Four of these on each drone, 400 a year, carry tail fins that spring open and fold 90° aft, in a place where each gram must be balanced in the nose. Taking the fin's 3 mm pin as datum, the tail boom's flat lies 10 mm inward, with M3 threads under it 3 and 30 mm ahead; the fin is 1.5 mm thick and reaches 13.8 mm ahead of the pin and 6 behind, beside a spring 12 mm across, and all this needs 14.8 mm between supports. A 6 mm urethane pad, centred 11 mm ahead with its top 4.5 mm inward, takes the opening blow of about 150 N, and a 4 × 10 mm spring plunger must point aft at the pin's height from 15 mm ahead.

The blow decides the layout. On the holder's floor the pad could be only 1.5 mm thick, too little to give way, so I bore right through and let a pad 5.5 mm long stand on the boom. What remains is the pin's reaction, about 150 N on two 1.6 mm cheeks, or 16 MPa. Glass-filled PBT takes that, and it is far lighter than aluminium. It is milled from both sides.

The body is 18 mm wide and 16 mm high. A channel open to the rear has its floor 6 mm below the pin, where the folded fin's trailing edge comes to rest. The floor is 4 mm thick and takes a countersunk screw 3 mm ahead of the pin; a cap screw sits in a counterbore 30 mm ahead. The plunger's 4.1 mm bore starts in the channel's front wall. Forward of that the holder runs on to 78 mm ahead, hollowed from below to walls of 1.5 mm.

The part in CadQuery (millimetres):

```python
"""Fin holder."""

from math import radians, tan
import cadquery as cq

M3 = dict(clear=3.4, sink=6.8)
BOOM_FLAT = 20
GLUE_GAP = 0.1
FIN_R = 30
FIN_CHORD = 18
FIN_HEEL = 6
HOLDER_W, HOLDER_Y, HOLDER_TOP, HOLDER_EDGE, CHEEK_T, CHANNEL_Y = 18, (-78, 8), 6, 1, 1.6, -15
HOLDER_SCREW_Y, FLOOR_SCREW_Y, HOLLOW_Y, HOLLOW_W, HOLLOW_DEPTH = -30, -3, (-76.5, -35), 15, 14.5
FLOOR_SINK = 0.3  # the screw's head lies this far under the holder's floor
FIN_PAD_D = 6
FIN_PAD_Y = -11
LOCK_D = 4
LOCK_L = 10
FIN_PIN_D = 3

HOLDER_BASE, HOLDER_SEAT = BOOM_FLAT - FIN_R, HOLDER_TOP - 3
LOCK_DEPTH = LOCK_L + 0.6


def rounded_box(width, y0, y1, r, z0, height):
    return (
        cq.Workplane("XY", origin=(0, (y0 + y1) / 2, z0))
        .box(width, y1 - y0, height, centered=(True, True, False))
        .edges("|Z")
        .fillet(r)
    )


def holder_channel():
    return rounded_box(HOLDER_W - 2 * CHEEK_T, CHANNEL_Y, 3 * HOLDER_Y[1], 3.5, -FIN_HEEL, 2 * FIN_CHORD)


def holder_hollow():
    return rounded_box(HOLLOW_W, *HOLLOW_Y, 3.5, HOLDER_BASE, HOLLOW_DEPTH)


def lock_bore():
    """The lock's drilled hole, with its 118 degree point, from the channel's end wall."""
    r = (LOCK_D + GLUE_GAP) / 2
    end = CHANNEL_Y - LOCK_DEPTH
    tip = r / tan(radians(118 / 2))
    return (
        cq.Workplane("XY")
        .polyline([(0, CHANNEL_Y + 0.5), (r, CHANNEL_Y + 0.5), (r, end), (0, end - tip)])
        .close()
        .revolve(360, (0, 0, 0), (0, 1, 0))
    )


def make_fin_holder():
    top = cq.Workplane("XY", origin=(0, 0, HOLDER_TOP))
    floor = cq.Workplane("XY", origin=(0, 0, -FIN_HEEL))
    pin = cq.Workplane("YZ").circle(FIN_PIN_D / 2).extrude(HOLDER_W, both=True)
    return (
        rounded_box(HOLDER_W, *HOLDER_Y, 2, HOLDER_BASE, HOLDER_TOP - HOLDER_BASE)
        .faces(">Z")
        .edges()
        .chamfer(HOLDER_EDGE)
        .cut(holder_channel())
        .cut(holder_hollow())
        .copyWorkplane(top)
        .pushPoints([(0, HOLDER_SCREW_Y)])
        .cboreHole(M3["clear"], 6, HOLDER_TOP - HOLDER_SEAT)
        .copyWorkplane(floor)
        .pushPoints([(0, FLOOR_SCREW_Y)])
        .cskHole(M3["clear"], M3["sink"] + 2 * FLOOR_SINK, 90)
        .copyWorkplane(floor)
        .pushPoints([(0, FIN_PAD_Y)])
        .hole(FIN_PAD_D + GLUE_GAP)
        .cut(lock_bore())
        .cut(pin)
    )


result = make_fin_holder()
```
